The carriage is pulled by a toothed belt, 25 mm wide, whose two ends meet under it. A grooved plate holds the teeth from below. Your part backs the belt from above.

Measure from the point where the belt's ends meet. The belt's smooth back lies 10.37 mm under the flat underside of the carriage plate. Eight M5 screws come down through that plate into the grooved one, at 15 and 40 mm to each side along the belt and 18 mm to each side across it. On one side a ridge under that plate, 1 mm high, begins 25 mm from the belt's middle. The drive pulls with 1,100 N at its peak, either way. One per robot, 200 a year.

The pad has one real job: to fill the gap so that the belt is clamped at the height at which it runs off its pulleys. Thickness is therefore the size that counts, and I mill both faces to 10.37. The pad doesn't keep the grooved plate from bending: beside the belt the two stand 1.74 apart, which is the belt's thickness without its teeth. So the screws are tightened evenly, and well short of an M5's full torque.

It is a plain 6061 block, 100 x 48. That length takes in the outer screws with 10 left beyond their middles. The width leaves 6 outside the screw rows and 1 to the ridge. The belt's back is smooth, so the pad needs no grooves.

The eight holes are 5.5 clearance holes. The screws' threads are in the plate below, so one set of screws clamps plate, pad, belt and grooved plate together. The pad is the same both ways up and both ways round, and can't be fitted wrongly.

CAD program (build123d, mm):

```python
"""Belt pad."""

import math
from build123d import *

def grid(first, second):
    return [(a, b) for a in first for b in second]


def both(size):
    return (-size, size)


CLEARANCE = {3: 3.4, 4: 4.5, 5: 5.5, 6: 6.6, 8: 9, 10: 11, 12: 13.5}
FOOT_T = 20
POST_H = 655
TOP_T = 25
TOP_Z = FOOT_T + POST_H
SOLE_T = 20
SOLE_Z = TOP_Z + TOP_T
RIB_H = 73
SEAT_T = 25
BEAM_Z = SOLE_Z + SOLE_T + RIB_H + SEAT_T
BEAM_H = 80
RAIL_SEAT = 1
GUIDE_H = 28
KICK_BELT = dict(pitch=5, land=0.57, back=1.17, tooth=1.9, foot=3, tip=1.8)
BELT_PITCH = KICK_BELT["pitch"]
KICK_TEETH = 32
KICK_R = KICK_TEETH * BELT_PITCH / (2 * math.pi)
BELT_Z = 70
CARRIAGE_T = 12
CARRIAGE_Z = BEAM_Z + BEAM_H - RAIL_SEAT + GUIDE_H + CARRIAGE_T
GRIP_L = 100
GRIP_W = 48
GRIP_SCREWS = grid(both(15) + both(40), both(18))
PAD_T = CARRIAGE_Z - CARRIAGE_T - (BEAM_Z + BELT_Z + KICK_R + KICK_BELT["back"])
UP = (0, 0, 1)
FROM_BASE = (Align.CENTER, Align.CENTER, Align.MIN)
CUT = Mode.SUBTRACT


def on_z(z, spots):
    return [(a, b, z) for a, b in spots]


def facing(point, way):
    return Plane(point, z_dir=way).location


def boss(points, way, diameter, length, mode=Mode.ADD):
    with Locations(*[facing(p, way) for p in points]):
        Cylinder(diameter / 2, length, align=FROM_BASE, mode=mode)


def drill(points, way, diameter, depth):
    boss(points, way, diameter, depth, CUT)


with BuildPart() as pad:
    Box(GRIP_L, GRIP_W, PAD_T, align=FROM_BASE)
    drill(on_z(0, GRIP_SCREWS), UP, CLEARANCE[5], PAD_T)

result = pad.part
```
